A valve cartridge sits in a bore in the underside of an aluminium block. This part holds it in and stops it turning. Datum: the cartridge's axis and the block's underside; depths run downward.

- Cartridge: a collar 10.2 mm in diameter and 2.2 deep. Below depth 1.1 its back is cut to a flat, 4.3 behind the axis. Under the collar a nose tapers from 7.5 mm to 5.2 at depth 3.9, and a finger lever 2.2 mm thick swings out of it, 30° to front and 30° to back.
- A loose pivot pin, 10 mm long, lies left to right through the collar at depth 1.1 and must not escape.
- Block: M2.5 threads 6.5 left and right of the axis; the underside is 18.5 wide.
- Load: 35 N of air pressure on the cartridge, and knocks from the user's hand.
- Seen and touched in use; dry laboratory.
- 400 a year.

The plate is visible and gets knocked, so it is milled from 420 stainless bar and needs no coating. It measures 18.4 × 11 × 4 mm, just inside the block's width. The user's hand knocks against it, and milling alone would leave its edges sharp. The outline of both faces, the channel's front mouth and the lower rim of the central hole are therefore broken by 0.3 mm. The screws' heads, 4.5 mm across, still bear wholly on flat steel, with 0.15 mm to spare towards the hole and towards the plate's end. At the back the channel's mouth is a slot 1.2 mm high under the block, too low for a fingertip, and is only deburred.

A channel 15 mm wide and 2.2 deep takes the collar, and 1.8 mm of steel stays under it. The 35 N of air is small for that and for two M2.5 screws. At the back the channel is only 1.2 mm deep. The ridge left there faces the collar's flat with 0.1 mm of play and keeps the cartridge from turning. The channel's corners have a 4 mm radius, which an 8 mm cutter leaves.

The central hole is 7.6 mm, which locates the nose and lets the lever swing. The screws pass through the channel 6.5 mm from the axis. Their shanks stand 0.25 mm beyond the pivot pin's ends, so the pin cannot slide out.

The model, in CadQuery:

```python
"""Toggle plate.

The cartridge's axis is at x = y = 0, with +y to the back. z runs upward from the plate's lower face; the block's underside is at z = 4.
"""

import cadquery as cq

PLATE_L, PLATE_W, PLATE_H, PLATE_R, PLATE_BOW = 18.4, 11, 4, 1.5, 1.8
PLATE_HOLE, PLATE_PITCH, CHANNEL_W = 7.6, 13, 15
COLLAR_H = 2.2
KEY_Y, KEY_H, CHANNEL_R = 4.3, 1, 4  # a ridge in the plate keys the flat of the collar
SLIP = 0.1
SMALL_CLEAR_D = 2.7
BREAK = 0.3  # on the edges that the user's hand meets


def plate_outline():
    """Straight in front and bowed at the back."""
    x, y = PLATE_L / 2, PLATE_W / 2
    return (
        cq.Workplane("XY")
        .moveTo(-x, y - PLATE_BOW)
        .lineTo(-x, -y)
        .lineTo(x, -y)
        .lineTo(x, y - PLATE_BOW)
        .threePointArc((0, y), (-x, y - PLATE_BOW))
        .close()
    )


plate = (
    plate_outline()
    .extrude(PLATE_H)
    .edges("|Z")
    .fillet(PLATE_R)
    .faces("|Z")
    .edges()
    .chamfer(BREAK)
)

upper_channel = cq.Workplane("XY", origin=(0, 0, PLATE_H)).box(
    CHANNEL_W, 2 * PLATE_W, 2 * (COLLAR_H - KEY_H)
)
channel = (
    cq.Workplane("XY", origin=(0, KEY_Y + SLIP - PLATE_W, PLATE_H - COLLAR_H))
    .rect(CHANNEL_W, 2 * PLATE_W)
    .extrude(COLLAR_H)
    .edges("|Z")
    .fillet(CHANNEL_R)
)
plate = plate.cut(upper_channel).cut(channel)

# Break round the channel's front mouth, cut from just outside the plate
mouth = (
    cq.Workplane("ZX", origin=(0, -PLATE_W / 2 - BREAK, PLATE_H))
    .rect(2 * (COLLAR_H + 2 * BREAK), CHANNEL_W + 4 * BREAK)
    .extrude(3 * BREAK, taper=45)
)
plate = plate.cut(mouth)

# Central hole, with its lower rim broken
plate = (
    plate.faces("<Z")
    .workplane(origin=(0, 0, 0))
    .hole(PLATE_HOLE)
    .edges(cq.selectors.NearestToPointSelector((0, 0, 0)))
    .chamfer(BREAK)
)
plate = (
    plate.faces("<Z")
    .workplane(origin=(0, 0, 0))
    .rarray(PLATE_PITCH, 1, 2, 1)
    .hole(SMALL_CLEAR_D)
)

result = plate
```
